- Brings water into the middle of a spray pipe, and forms the upper half of a clamp round it.
- Datum: the pipe's axis at mid-length; x along the pipe, z toward the feed side.
- Pipe: 20 outside, thin wall, with a 5 mm hole on top at x 0.
- Lower clamp half: 3.2 holes at x 0, 14.5 each side of the axis, with its screw faces 12 below the axis. The halves must pull together on the pipe.
- Supply: a push-in fitting with an R1/8 taper thread, 7 long, screwed in from above.
- Pressure up to 4 bar. The supply tube flexes whenever the head lifts.
- Room: 27 each way along the pipe, 40 to the rear of its axis.
- Sun, water, frost when drained. 100 a year.

The joint to the pipe has to seal on a round surface. A 14 × 8 × 2.5 rubber washer therefore sits in a recess 15 across and 2 deep that follows the pipe, and the clamp squeezes it by 20%. At 4 bar the water pushes the halves apart with about 62 N.

Tapping screws of 2.9 × 19 come up through the lower half and reach 7 mm past the axis, in 2.2 pilot holes that end 9.5 past it. Each half stops 0.3 mm short of the axis plane, so they close on the pipe and not on each other.

A taper thread would split printed nylon. A 20 mm boss rises to 29 and holds a brass insert, 12 × 9, bonded with epoxy. The body is 43 long, to spread the clamp along the pipe.

Powder-printed PA12 is slightly porous, so an epoxy coat seals it.

CAD program (CadQuery, mm):

```python
"""Feed cap."""

import cadquery as cq

PIPE_D = 20
PORT_D = 5
PORT_RECESS = (15, PORT_D, 2)
PORT_INSERT = (12, 9)
CLAMP_L = 43
CLAMP_SCREW_Y = 14.5
CLAMP_H = 12
FEED_Z = 29


def symmetric(half):
    """The corners of an outline whose right half is given."""
    return [*half, *((-y, z) for y, z in reversed(half))]


def seal_patch(outside, bore, thickness):
    """A washer bent round the top of the spray pipe."""
    return (
        cq.Workplane("YZ", origin=(-10, 0, 0))
        .circle(PIPE_D / 2 + thickness)
        .extrude(20)
        .intersect(cq.Workplane("XY").circle(outside / 2).extrude(PIPE_D))
        .cut(cq.Workplane("YZ", origin=(-10, 0, 0)).circle(PIPE_D / 2).extrude(20))
        .cut(cq.Workplane("XY").circle(bore / 2).extrude(PIPE_D))
    )


screw_hole = 2.2
screw_depth = 9.5

recess = seal_patch(*PORT_RECESS)
profile = symmetric([(15, 0.3), (15, 3), (12.5, 3), (12.5, 6), (14, 6), (14, 8), (11.5, 8), (11.5, 14)])
block = (
    cq.Workplane("XY", origin=(0, 0, 0.3))
    .box(17, 38, CLAMP_H - 0.3, centered=(True, True, False))
    .edges("|X and >Z")
    .fillet(1.5)
)
boss = cq.Workplane("XY", origin=(0, 0, CLAMP_H)).circle(10).extrude(FEED_Z - CLAMP_H)
port = cq.Workplane("XY").circle(PORT_D / 2).extrude(FEED_Z)
# the insert is bonded and sealed with epoxy
pocket = cq.Workplane("XY", origin=(0, 0, FEED_Z)).circle((PORT_INSERT[0] + 0.3) / 2).extrude(-PORT_INSERT[1])
pipe = cq.Workplane("YZ").circle(PIPE_D / 2).extrude(CLAMP_L / 2, both=True)
screws = (
    cq.Workplane("XY")
    .pushPoints([(0, CLAMP_SCREW_Y), (0, -CLAMP_SCREW_Y)])
    .circle(screw_hole / 2)
    .extrude(screw_depth)
)

result = (
    cq.Workplane("YZ")
    .polyline(profile)
    .close()
    .extrude(CLAMP_L / 2, both=True)
    .union(block)
    .union(boss)
    .cut(port)
    .cut(pocket)
    .cut(recess)
    .cut(pipe)
    .cut(screws)
)
```
